- Insulates the poles of a four-pole fuse switch from each other and holds their fixed pieces. 15,000 a year.
- Datum: shaft axis; x right, y up, seen from the front. Poles repeat every 29 mm along the shaft.
- Turning parts: a 17 mm sleeve through every pole, and contact leaves whose corners reach radius 29.1.
- Fixed copper, 2 mm thick: a blade 23 wide at x −24.5, leaving through the top at y 50, where it necks to 17; a load contact from x 20 to 32, whose foot, 12 high at y −30, runs on to x 45 in the fuse bay; and a terminal link at x 43 to 45, from y 1 to 33 and 20 wide along the shaft.
- Six steel arc plates a pole, 1 × 13 mm, from radius 24 to 37, at 32 and 212 degrees, notched to let the leaves through.
- A 14 × 51 fuse link stands upright at x 55.5, in clips at y −30 on the load contact and y 7.5 on the terminal link, and is pulled out to the right. An M6 terminal sits above it at y 25.
- Two tie rods in 5 mm insulating sleeves at (−35, −35) and (35, 45).
- 400 V, 6 kV impulse, arcs and hot gas. Moulds should avoid slides.

If each piece is a barrier with part of a chamber on either side, one mould serves the whole stack. The barrier is 2.5 mm thick. It has a 5 mm deep half chamber on one face and a 21.5 mm deep one on the other, 29 mm in all. Five pieces enclose four poles.

All rooms open along the shaft, so a plain two-plate mould with 0.6 degrees of draft is enough. Glass-filled, flame-retardant PBT insulates and keeps its size in damp air.

The blade and the load contact lie in 2 mm deep notches in the rim of the deep side, the terminal link stands in a slot 20 mm deep, and the next housing shuts them in. Slots hold the arc plates. A vent in the left wall lets the line side's gas out into the empty side of the case; another lets the load side's gas into a shut room above the chamber.

The fuse bay is 52.5 mm high for a 51 mm link and open to the right. The shaft hole is 17.3 mm and the rod holes are 5.7 mm at their wide end.

The model, in build123d:

```python
"""Pole housing."""

from build123d import *

CUT = Mode.SUBTRACT
SIDES = (-1, 1)
BLADE_X = -41
BLADE_W = 23
PITCH, COPPER = 29, 2
SHAFT_X = -16.5
HALF, TOP, FIN, WALL = 40, 50, 66, 2.5
FLOOR = (5, 7.5)
RODS = [(-35, -35), (35, 45)]
KNIFE_R, KNIFE_W = 20, 12
LEAF_HUB = 27
LEAF_T = 0.8
SPACER_T = 1.2
BRIDGE = 2 * LEAF_T + SPACER_T
BRIDGE_FLOAT = 0.5
SLEEVE_D = 17
SPLITTER_R = (24, 37)
SPLITTER_PITCH = 4.5
CHUTES = [Rot(Z=a) for a in (32, 212)]
SPLITTERS = [chute * Pos(Y=k * SPLITTER_PITCH) for chute in CHUTES for k in (-1, 0, 1)]
FUSE_ROOM = 52.5
CLIP_SPAN = 37.5
SEAT = 45
FUSE_BACK = 9
FUSE_MID = WALL - HALF + FUSE_ROOM / 2
CLIPS = [FUSE_MID + s * CLIP_SPAN / 2 for s in SIDES]
LINK_W = 20
LINK_ENDS = (1, 33)


def rect(x0, y0, x1, y1):
    return [(x0, y0), (x1, y0), (x1, y1), (x0, y1)]


def centred(x, y, w, h):
    return rect(x - w / 2, y - h / 2, x + w / 2, y + h / 2)


def raised(sketch, z0, z1, draft=0, mode=Mode.ADD, on=Plane.XY, blend=0):
    """Extrudes a sketch from z0 to z1, narrowing by the draft, its far edges rounded by the blend."""
    solid = Solid.extrude_taper(sketch.face(), (0, 0, abs(z1 - z0)), draft) if draft else Solid.extrude(sketch.face(), (0, 0, abs(z1 - z0)))
    if blend:
        solid = solid.fillet(blend, solid.edges().group_by(Axis.Z)[-1])
    add(on.offset(z0) * (solid if z1 > z0 else solid.mirror(Plane.XY)), mode=mode)


def pad(points, z0, z1, r=0, **how):
    """A boss or pocket with this outline and corner radius."""
    with BuildSketch() as s:
        Polygon(*points)
        if r:
            fillet(s.vertices(), r)
    raised(s.sketch, z0, z1, **how)


def pegs(places, d, z0, z1, **how):
    """Round bosses or holes."""
    for place in places:
        with BuildSketch() as s, Locations(place):
            Circle(d / 2)
        raised(s.sketch, z0, z1, **how)


inner, roof, stop = HALF - WALL, TOP - 15, FUSE_MID + FUSE_ROOM / 2
rooms = [[(-inner, roof), (-inner, -30.5), (-30.5, -30.5), (-30.5, -inner), (inner, -inner), (inner, roof)], [(10, roof + 2), (inner + 0.5, roof + 2), (inner + 0.5, 40.5), (30.5, 40.5), (30.5, TOP - WALL), (10, TOP - WALL)],
         rect(-inner, roof + 2, 8, TOP - WALL), rect(HALF, -inner, FIN + 2, stop), rect(HALF, stop + WALL, FIN + 2, TOP - WALL)]
joint, mid, track = PITCH - COPPER, PITCH - COPPER / 2 - FUSE_BACK, BRIDGE / 2 + BRIDGE_FLOAT
with BuildPart() as p:
    for z0, z1 in zip(FLOOR, (0, PITCH)):
        pad(rect(-HALF, -HALF, FIN, TOP), FLOOR[0], z1, r=1.5, draft=0.6)
        for room in rooms:
            pad(room, z1, z0, r=1.5, draft=0.6, blend=0.7, mode=CUT)
        for s in SIDES:  # ribs that steady the two knives
            pad(rect(s * (KNIFE_R - 3), -s * 12.5, s * (HALF - 1), -s * 10), z0, z1, r=0.8, draft=0.6)
        pegs(RODS, 5.7, z1, FLOOR[0], draft=0.5, mode=CUT)
    for z0, z1 in zip(FLOOR, (track - COPPER / 2, PITCH - COPPER / 2 - track)):  # rings that keep the bridge in line with its knives
        pegs([(0, 0)], LEAF_HUB + 2.5, z0, z1, draft=0.6)
        pegs([(0, 0)], LEAF_HUB - 1.3, z1, z0, draft=0.6, mode=CUT)
    pegs([(0, 0)], SLEEVE_D + 0.3, *FLOOR, mode=CUT)
    for chute in CHUTES:
        pad(rect(SPLITTER_R[0] - 2, -7, SPLITTER_R[1] + 2, 7), FLOOR[1], FLOOR[1] + 6, r=1, draft=1, on=Plane(chute))
    for place in SPLITTERS:
        pad(rect(SPLITTER_R[0] - 0.15, -0.63, SPLITTER_R[1] + 0.15, 0.63), FLOOR[1] + 6, FLOOR[1], draft=0.6, mode=CUT, on=Plane(place))
    pad(rect(HALF - 1, CLIPS[0] - 1.2, SEAT - COPPER, CLIPS[0] + 1.2), FLOOR[1], mid - 4, draft=0.6)  # backs the lower clip
    for y in LINK_ENDS:  # pillars that hold the terminal link's corners
        pad(rect(HALF - 1, y - 2, SEAT - 0.3, y + 2), FLOOR[1], PITCH, draft=0.6)
        pad(rect(HALF - 1, y - 2, SEAT + 2, y + 2), FLOOR[1], mid - 7, draft=0.6)
    pad(rect(SEAT - COPPER - 0.25, LINK_ENDS[0] - 0.3, SEAT + 0.25, LINK_ENDS[1] + 0.3), PITCH, mid - LINK_W / 2, draft=0.55, mode=CUT)
    x = BLADE_X - SHAFT_X
    seats = [centred(x, TOP, BLADE_W - 5.7, 8), centred(x, roof + 1, BLADE_W + 0.3, 6), rect(x - BLADE_W / 2 - 0.15, 8, 0.15 - KNIFE_R, 14),
             centred(KNIFE_R + KNIFE_W / 2, -11, KNIFE_W + 0.3, 6), centred(HALF - 1, CLIPS[0], 6, KNIFE_W + 0.3)]
    vents = [centred(-HALF, -22, 8, 6), centred(24, roof + 1, 6, 6)]  # to the empty side of the case, and into a shut room walled off from the blade
    for notch in seats + vents:
        pad(notch, joint, PITCH, mode=CUT)

result = p.part
```
